Design the cover for the right side of a tractor's cooling-air chamber. It closes the chamber and lets most of the air in.

Heights are from the ground. At the top it lies on a frame rail, whose flat outer face runs from 1,150 to 1,270. Below 1,150 the side leans inward by 6°, down to a belly tray at 400. The tray's edge stands 60 mm up along the same slope. Between the neighbouring panel and the chamber's front end there is room for 555 mm of length.

About 0.53 m³/s must enter here, at little more than 2 m/s, so that chaff does not cling. A screen in a flat frame will be bolted on outside. It follows your opening with a 26 mm rim, and the driver brushes it off. The panel comes off for service. Ten a year.

Air speed fixes the opening: 0.53 m³/s at 2.1 m/s needs 0.25 m². I cut a window of 440 × 600 mm, or 0.26 m², which leaves a little for a bar across the screen's frame. Its corners are rounded to 50 mm.

The panel is 1.5 mm S235, laser-cut and bent once by 6° where the rail ends. The upper part then lies flat on the rail and the lower part on the tray's edge. It is 547 mm long, so a strip of 53 mm remains on each side of the window. That carries the 26 mm rim and still leaves a plain margin.

Four M6 screws hold the panel, two in the rail and two in the tray, each 50 mm in from the ends. The lower two sit below the screen's frame, so the panel comes off with the screen in place. Eight more holes round the window take the frame.

The part in build123d (millimetres):

```python
"""Intake panel. x is to the right from the tractor's middle, y is up from the ground, z is to the rear from the middle of the panel's length."""

import math
from build123d import *

RAIL = (60, 120, 5)
RAIL_X = 230
RAIL_LOW = 1150
RAIL_Z = RAIL_LOW + RAIL[1] / 2
BODY_HALF = RAIL_X + RAIL[0] / 2
BAY_Y, BAY_LOW, BAY_LEAN = (1160, 2400), 400, 6  # engine bay; its sides lean in toward the belly
BELLY_HALF = BODY_HALF - (RAIL_LOW - BAY_LOW) * math.tan(math.radians(BAY_LEAN))
PANEL_T = 1.5
COOLER_WALL_Y = 1850
FRONT_PANEL_Y = (COOLER_WALL_Y + 3, BAY_Y[1])
PANEL_SCREW_IN, TRAY_SCREW_UP = 50, 42
INTAKE = (440, 600)
INTAKE_UP = 400
WINDOW_CORNER = 50
CHAFF_RIM = 26
CLEAR = {3: 3.2, 4: 4.5, 5: 5.5, 6: 6.6, 8: 9, 10: 11, 12: 13.5, 14: 15.5}
X = Vector(1, 0, 0)
Z = Vector(0, 0, 1)
CUT = Mode.SUBTRACT


def sin(degrees):
    return math.sin(math.radians(degrees))


def cos(degrees):
    return math.cos(math.radians(degrees))


def outline(points, plane=Plane.XY):
    """A closed sketch through (x, y) corners; a third number rounds that corner."""
    with BuildSketch() as sketch:
        clockwise = sum(a[0] * b[1] - a[1] * b[0] for a, b in zip(points, points[1:] + points[:1])) < 0
        Polygon(*[p[:2] for p in (points[::-1] if clockwise else points)], align=None)
        for x, y, *radius in points:
            if radius:
                fillet(sketch.vertices().sort_by_distance((x, y, 0))[0], radius[0])
    return plane * sketch.sketch


def mirrored(half):
    """The corners of an outline that is symmetric about x = 0, from its right half."""
    return half + [(-x, *rest) for x, *rest in half[::-1] if x]


def plate(points, thick, plane=Plane.XY, mode=Mode.ADD):
    extrude(outline(points, plane), amount=thick, dir=plane.z_dir, mode=mode)


def both(size):
    return (-size / 2, size / 2)


def boss(points, way, d, long, mode=Mode.ADD):
    with Locations(*[Plane(origin=Vector(*p), z_dir=way) for p in points]):
        Cylinder(d / 2, long, align=(Align.CENTER, Align.CENTER, Align.MIN), mode=mode)


def holes(points, way, d, deep):
    boss(points, way, d, deep, CUT)


def bend_radius(thick):
    return thick if thick < 3 else 2 * thick


def folded(face, thick, long, radius=0):
    """Sheet folded about z, centred on z = 0: face runs along one side, and the metal lies to its left."""
    radius = radius or bend_radius(thick)
    ways = [(Vector(*b) - Vector(*a)).normalized() for a, b in zip(face, face[1:])]
    near, far = [], []
    for point, come, go in zip(face, ways[:1] + ways, ways + ways[-1:]):
        other = Vector(*point) + Z.cross(come + go) * (thick / (1 + come.dot(go)))
        turn = come.cross(go).Z
        radii = [(), ()] if abs(turn) < 1e-6 else [(radius + thick,), (radius,)][::1 if turn > 0 else -1]
        near.append((*point, *radii[0]))
        far.append((other.X, other.Y, *radii[1]))
    plate(near + far[::-1], long, Plane.XY.offset(-long / 2))


def bay_side(s, up):
    """The point of the bay's leaning side that lies so far up it."""
    return (s * (BELLY_HALF + up * sin(BAY_LEAN)), BAY_LOW + up * cos(BAY_LEAN))


def panel(span):
    """A side panel, centred on its span; returns the plane of its leaning part."""
    out, long = Vector(cos(BAY_LEAN), -sin(BAY_LEAN)), span[1] - span[0]
    screws = both(long - 2 * PANEL_SCREW_IN)
    folded([(BODY_HALF, RAIL_Z + 25), (BODY_HALF, RAIL_LOW), bay_side(1, 20)], PANEL_T, long)
    holes([(BODY_HALF, RAIL_Z, y) for y in screws], X, CLEAR[6], PANEL_T)
    holes([(*bay_side(1, TRAY_SCREW_UP), y) for y in screws], out, CLEAR[6], PANEL_T)
    return Plane(origin=bay_side(1, 0), x_dir=-Z, z_dir=out)


def side_screen_screws():
    x, y = ((size + CHAFF_RIM) / 2 for size in INTAKE)
    return mirrored([(0, -y), (x - 8, 8 - y), (x, 0), (x - 8, y - 8), (0, y)])


with BuildPart() as sheet:
    side = panel(FRONT_PANEL_Y).shift_origin(Vector(*bay_side(1, INTAKE_UP)))
    with BuildSketch(side) as window:
        RectangleRounded(*INTAKE, WINDOW_CORNER)  # cold air in
    extrude(window.sketch, amount=PANEL_T, mode=CUT)
    holes([side.from_local_coords(p) for p in side_screen_screws()], side.z_dir, CLEAR[6], PANEL_T)

result = sheet.part
```
